- Job: join a vibration table's plate to the driver bar that shakes it. The two butt edge to edge, each 50.8 mm thick and 444.5 mm wide there. One retainer lies on top of the joint and one below.
- Datum: the joint line and its midpoint. Plate and bar each have four 38.1 mm bores, 42 mm from the line, at ±57.75 and ±173.25 mm along it.
- Eight pins pass through the whole stack: 38.0 mm shank, 74 mm long under a hexagon head 50 mm across flats, then an M24 end with a 50 mm washer and nut. The nuts must clamp the stack, not the shank.
- Room: on the bar's side, a 45° slope starts 74 mm from the line.
- Load: 100 kN of clamping per pin. The shaker's 53 kN, reversing at up to 2,000 Hz, crosses by friction (0.12), half through each retainer.
- It moves with the table, so mass counts. Mineral oil, 20 to 50 °C.
- 40 a year.

Friction has to carry the push, so the retainer is a flat plate that spreads the clamping over both sides of the joint. Four pins a side and two retainers hold 4 x 2 x 0.12 x 100 = 96 kN against 53 kN.

- **Thickness, 12 mm:** the stack is then 50.8 + 24 = 74.8 mm and the 74 mm shank ends inside it. Below 11.6 mm the nuts would tighten on the shank.
- **Width, 145 mm:** the pin heads' corners can reach 71 mm from the joint and the bar's slope starts at 74 mm. The edge, at 72.5 mm, lies between them.
- **Material, 7075-T6:** a washer presses on the ring round its hole with 100,000/823 = 121 MPa, well below yield. Each retainer weighs about 1.9 kg; in steel it would be 5.2 kg.
- **Holes:** eight of 38.1 mm, bored in one set-up after the flat bar is sawn to length, because the pins have only 0.1 mm of play. A 1 mm lead-in on one face guides them in.

The part in CadQuery (millimetres):

```python
"""Retainer."""

import cadquery as cq

NOSE_W = 444.5
DRIVE_D, DRIVE_PITCH, DRIVE_COUNT, DRIVE_EDGE = 38.1, 115.5, 4, 42
LEAD_IN = 1
RETAINER_W, RETAINER_T, RETAINER_PITCH = 145, 12, 2 * DRIVE_EDGE

retainer = (
    cq.Workplane("XY")
    .rect(NOSE_W, RETAINER_W)
    .extrude(-RETAINER_T)
    .rarray(DRIVE_PITCH, RETAINER_PITCH, DRIVE_COUNT, 2)
    .cskHole(DRIVE_D, DRIVE_D + 2 * LEAD_IN, 90)
)

result = retainer
```
